A rack ear's flange, 2 mm galvanised DX51D steel, is too limber where the rack screws clamp it over the post's 9.5 mm square holes. This part stiffens it from behind, lying between flange and post. From the middle of the flange's free edge, the flange runs 43.7 mm up and down, with R3 free corners. Its two slots, 12 mm across and 7 mm high, are centred 8.75 mm in and 38.1 mm above and below, in line with the post's holes. The ear's side plate rises 18 mm in, with a 0.5 mm radius at its foot. The worst screw holds 192 N, and the part must never narrow the slots, although it may sit up to 0.4 mm off when joined. It is painted with the ear for dry indoor use; 100,000 are needed a year.

The part has to join a galvanised steel flange and lie flat on it, so I make it a plain strip of the same 2 mm DX51D, spot welded on. That doubles the thickness under the screw heads to 4 mm.

It is 87.4 mm high, like the flange, and 17.1 mm wide, so in its true place it stops 0.4 mm short of the ear's bend radius, and joined 0.4 mm off towards the side plate it still lies flat. A 17.5 mm plate, ending where the radius begins, would then ride up on it: its R0.2 edge clears only the first 0.2 mm, and the plate would lift there by about 0.08 mm. The two corners at the free edge are R3 to match the flange.

Its slots are 12.8 x 7.8 mm, 0.4 mm larger all round than the flange's, which covers the joining error. This leaves a rim beside each slot of 2.35 mm at the free edge and 1.95 mm towards the side plate, but only 1.7 mm between the slot and the plate's end. A progressive die therefore pierces the slots in wide strip and parts the plate off afterwards.

Edges are rounded to R0.2 on both faces, so no burr holds the layers apart and either face can go against the flange.

The part in FreeCAD (millimetres):

```python
"""Backing plate. Alike on both faces. Origin: on the welded one, in the middle of the free edge."""

import FreeCAD as App
import Part
from FreeCAD import Vector

SHEET = 2.0
HEIGHT = 87.4
WIDTH = 20.0  # device face to the flange's free edge
CORNER_R = 3.0
EDGE_R = 0.2  # the tumbled edges of outlines and slots
BEND_R = 0.5  # inside, as restruck
PANEL_WIDTH = 482.6
RACK_HOLES_ACROSS = 465.1
SLOT_PITCH = 76.2
SLOT_LENGTH = 12.0
SLOT_WIDTH = 7.0
SLOT_EDGE = (PANEL_WIDTH - RACK_HOLES_ACROSS) / 2  # slot's centre to the free edge
BACKING_GAP = BEND_R + 0.4  # slit to the side plate: clear of the bend even when joined 0.4 off
BACKING_WIDTH = WIDTH - SHEET - BACKING_GAP
SLOT_RELIEF = 0.4  # the backing plate's slots are this much larger all round

r = SLOT_WIDTH / 2 + SLOT_RELIEF
end = SLOT_LENGTH / 2 + SLOT_RELIEF
c = end - r  # slot's centre to the centre of its round end
outline = Part.Wire([
    Part.LineSegment(Vector(-c, -r, 0), Vector(c, -r, 0)).toShape(),
    Part.Arc(Vector(c, -r, 0), Vector(end, 0, 0), Vector(c, r, 0)).toShape(),
    Part.LineSegment(Vector(c, r, 0), Vector(-c, r, 0)).toShape(),
    Part.Arc(Vector(-c, r, 0), Vector(-end, 0, 0), Vector(-c, -r, 0)).toShape(),
])
slot = Part.Face(outline).extrude(Vector(0, 0, SHEET))
slots = [slot.translated(Vector(SLOT_EDGE, y, 0)) for y in (-SLOT_PITCH / 2, SLOT_PITCH / 2)]

plate = Part.makeBox(BACKING_WIDTH, HEIGHT, SHEET, Vector(0, -HEIGHT / 2, 0))
corners = [
    e for e in plate.Edges
    if e.BoundBox.ZLength > SHEET / 2 and e.BoundBox.XMax < BACKING_WIDTH / 2
]
plate = plate.makeFillet(CORNER_R, corners)
plate = plate.cut(slots)
# all edges of the two large faces
rims = [e for e in plate.Edges if e.BoundBox.ZLength < SHEET / 2]
plate = plate.makeFillet(EDGE_R, rims)

result = plate
Part.show(result)
```
